One of two upright side plates, 42 mm apart, carries a robot arm's shoulder on a turning disc, outdoors; 20 are needed a year. Measured from the disc's top and the turret axis, it holds a 62 x 18 mm bearing cup, fitted from outside, 335 mm ahead and 154 mm up, with a 54 mm tube spigot 1.8 mm long entering behind it, and a 25 mm actuator pin 190 mm behind and 239 mm up, which pulls or pushes along the top with up to 10 kN per plate. The actuator's motor hangs to 143 mm above the disc from 100 mm ahead to 70 mm behind, six M8 screws rise through the disc at 235, 190, 135 and 45 mm ahead and 70 and 130 mm behind, and a control unit on the outer face needs four M4 threads, 208 x 98 mm apart, centred 65 mm ahead and 69 mm up. Three cables of up to 6 mm run between that unit and the inner side through the plate, 65 to 95 mm behind and 45 to 95 mm up. For service a hoist's sling goes through both plates and swings up the turret with the deck under it.

The plate joins two heavily loaded bores to a flat foot. I cut it by laser from 20 mm aluminium and then bore the bearing seat and pin hole in one set-up, because their distance sets the actuator's geometry. The foot's edge is cut 1 mm proud and milled to size in that set-up too: left only 0.1 mm out of square across the 20 mm, it would lean the seat 154 x 0.1 / 20 = 0.8 mm sideways.

The 20 mm thickness takes the 18 mm bearing cup and leaves a 2 mm shoulder, bored to 54 mm for the tube. Round the seat the nose is 88 mm across, which leaves a 13 mm wall. On the pin hole 10 kN gives 10,000 / (25 x 20) = 20 MPa.

The top edge drops to 137 mm between nose and rear post, so the motor clears it by 6 mm. The post is about 75 mm wide at its root, where 10 kN at 102 mm makes roughly 55 MPa. Two windows with 20 mm corners save weight. The control unit covers the front one, so the cables and the sling go through the rear one, the sling above the cables; the edges are square, so the sling needs a protective sleeve. The rear window reaches 9 mm behind the post's front edge, so the 28 mm strip above it and the leg behind it, 30 mm wide at its narrowest, share the post's load as a frame. By a rough sum the strip takes 18 kN along it and 240 Nm where it is 30 mm deep, which makes 18,000 / (20 x 30) + 240,000 / (20 x 30² / 6) = 110 MPa. That is twice the stress at the post's root, but under half of the 240 MPa at which 6061-T6 yields, so the plate must be of that grade. The foot has M8 threads 22 mm deep in its edge.

CAD program (FreeCAD, mm):

```python
"""Far cheek. X runs aft from the turret's axis and Y up from the ground, so the disc's top is at Y = 371.

The inner face is at Z = 0 and the outer one at Z = -20. AHEAD and UP are named for the whole robot:
on this plate AHEAD looks down, out of the foot, and UP looks along Z.
"""

import math

import FreeCAD as App
import Part
from FreeCAD import Vector

AHEAD = Vector(0, -1, 0)
UP = Vector(0, 0, 1)
LEAD = 0.5


def grid(us, vs):
    return [(u, v) for u in us for v in vs]


def pair(v, middle=0):
    return middle - v, middle + v


DISC_Z = 351
DISC_T = 20
TURRET_Z = DISC_Z + DISC_T
CHEEK_T = 20
CHEEK_BOLT_Y, JACK_BASE = (-235, -190, -135, -45, 70, 130), (190, 610)
TOOL_UNIT, TOOL_UNIT_AT = (110, 220, 95), (-65, 440)
SHOULDER = (-335, 525)
PIVOT_BEARING = (35, 62, 18)
PIN_D = 25
CUP_BACK = 54


def outline(points):
    """A face through points (u, v), or (u, v, corner radius)."""
    places = [Vector(p[0], p[1], 0) for p in points]
    bends = []
    for i, point in enumerate(points):
        corner = places[i]
        if len(point) == 2:
            bends.append((corner,))
            continue
        radius = point[2]
        back = (places[i - 1] - corner).normalize()
        on_ward = (places[(i + 1) % len(places)] - corner).normalize()
        half = back.getAngle(on_ward) / 2
        reach = radius / math.tan(half)
        middle = corner + (back + on_ward).normalize() * (radius / math.sin(half) - radius)
        bends.append((corner + back * reach, middle, corner + on_ward * reach))

    edges = []
    for i, bend in enumerate(bends):
        edges.append(Part.LineSegment(bends[i - 1][-1], bend[0]).toShape())
        if len(bend) == 3:
            edges.append(Part.Arc(*bend).toShape())
    return Part.Face(Part.Wire(edges))


def rectangle(us, vs, radius):
    corners = [(us[0], vs[0]), (us[1], vs[0]), (us[1], vs[1]), (us[0], vs[1])]
    return outline([(*c, radius) for c in corners])


def on(z, points):
    return [Vector(u, v, z) for u, v in points]


def drill(part, d, depth, points, out=UP):
    """Holes from a face that looks along out."""
    return part.cut([Part.makeCylinder(d / 2, depth, p, -out) for p in points])


def tap(part, m, depth, points, out=UP):
    """Tapped holes, drawn at their major diameter."""
    return drill(part, m, depth, points, out)


def seat(part, d, depth, points, out=UP):
    """A bore that fits, with its lead-in."""
    part = drill(part, d, depth, points, out)
    return part.cut([Part.makeCone(d / 2 + LEAD, d / 2 - 1, 1 + LEAD, p, -out) for p in points])


def corners(size, inset, centre=(0, 0)):
    return grid(pair(size[0] / 2 - inset, centre[0]), pair(size[1] / 2 - inset, centre[1]))


def cheek():
    """Turret side, with the shoulder's bearing in its nose and the actuator's pin in its rear post."""
    (y, z), t = SHOULDER, CHEEK_T
    through = Vector(0, 0, -t)
    plate = outline([(-252, TURRET_Z), (150, TURRET_Z), (220, 560, 40), (220, 640, 28), (160, 640, 28),
                     (126, 575, 20), (126, 508, 20), (-110, 508, 60), (-250, 556, 60), (y, z + 44), (y, z - 44),
                     (y + 34, z - 44, 14), (-252, 420, 20)]).extrude(through)
    nose = Part.makeCylinder(88 / 2, t, Vector(y, z, -t))
    p = plate.fuse(nose).removeSplitter()
    p = p.cut([rectangle((-120, -15), (400, 480), 20).extrude(through),
               rectangle((55, 135), (400, 480), 20).extrude(through)])
    p = seat(p, PIVOT_BEARING[1], PIVOT_BEARING[2], on(-t, [SHOULDER]), -UP)
    p = drill(p, CUP_BACK, t, on(0, [SHOULDER]))
    p = drill(p, PIN_D, t, on(0, [JACK_BASE]))
    return tap(p, 8, 22, [Vector(u, TURRET_Z, -t / 2) for u in CHEEK_BOLT_Y], AHEAD)


def make_far_cheek():
    return tap(cheek(), 4, CHEEK_T, on(0, corners(TOOL_UNIT[1::-1], 6, TOOL_UNIT_AT)))


result = make_far_cheek()
Part.show(result)
```
